A beach robot's sifter needs a parking leg at each front corner, raised and lowered by hand.

- Datum: the top edge of the fixed sleeve that guides the leg. The sleeve is 192 mm long and 21 mm square inside.
- A 6 mm thick foot closes the leg's lower end. Its underside is 219 mm below the datum when stowed and 396 mm when down.
- When down, a 4 mm cross pin through the leg rests in the sleeve's notch, with its axis 4 mm below the datum.
- An M5 wing screw, 21 mm below the datum and parallel to the pin, must then lock into the leg. When stowed, it only presses on the leg's side.
- At least 70 mm must stand above the sleeve as a grip when down.
- Load: 700 N upward and 140 N sideways at the foot.
- Salt, and sand that scours the sliding surface. 24 a year.

Sand would scrape any paint off a sliding leg, so it is bare stainless tube, sawn and drilled. At 20 mm outside it leaves 0.5 mm a side in the sleeve.

The side load sets the wall. The foot is 396 - 192 = 204 mm below the sleeve, and with a 1.5 mm wall the stress there is 140 × 204 / 375 = 76 MPa. The upward load adds only 8 MPa.

All heights follow from the lowered position, where the tube starts 390 mm below the datum. The pin's 4 mm hole is therefore 386 mm from the lower end, and the wing screw's hole 369 mm. That second hole is 5.5 mm, so the M5 tip enters easily; it presses on the wall with about 700 / (5 × 1.5) = 93 MPa.

The tube is 476 mm long, which leaves 86 mm to grip when the leg is down.

The model, in CadQuery:

```python
"""Leg, upright, with z = 0 at the tube's lower end.

SLEEVE and the constants ending in _Z or _TOP are heights with the leg stowed, from a level 7 mm below the sleeve's top edge.
"""

import cadquery as cq

CLEAR = {3: 3.2, 4: 4.5, 5: 5.5, 6: 6.6, 8: 9, 10: 11, 12: 12.3}  # clearance holes
SLEEVE = (-185, 7)
LEG, LEG_FOOT_Z, LEG_TOP, LEG_PIN_Z, FOOT = (20, 1.5), -212, 270, 180, (48, 6)
LEG_PIN = (4, 50)
LEG_SCREW_Z = -14
SLEEVE_NOTCH = 6  # a vee that turns the lowered leg by its cross pin until its hole faces the wing screw
LEG_DROP = LEG_PIN_Z - LEG_PIN[0] / 2 - SLEEVE[1] + SLEEVE_NOTCH


def cross_drill(d, z):
    return cq.Workplane("YZ").center(0, z).circle(d / 2).extrude(LEG[0], both=True)


def round_tube(d, wall, length):
    return cq.Workplane("XY").circle(d / 2).circle(d / 2 - wall).extrude(length)


start = LEG_FOOT_Z + FOOT[1]
leg = (
    round_tube(*LEG, LEG_TOP - start)
    .cut(cross_drill(LEG_PIN[0], LEG_PIN_Z - start))
    .cut(cross_drill(CLEAR[5], LEG_SCREW_Z + LEG_DROP - start))  # takes the wing screw's tip when the leg is down
)

result = leg
```
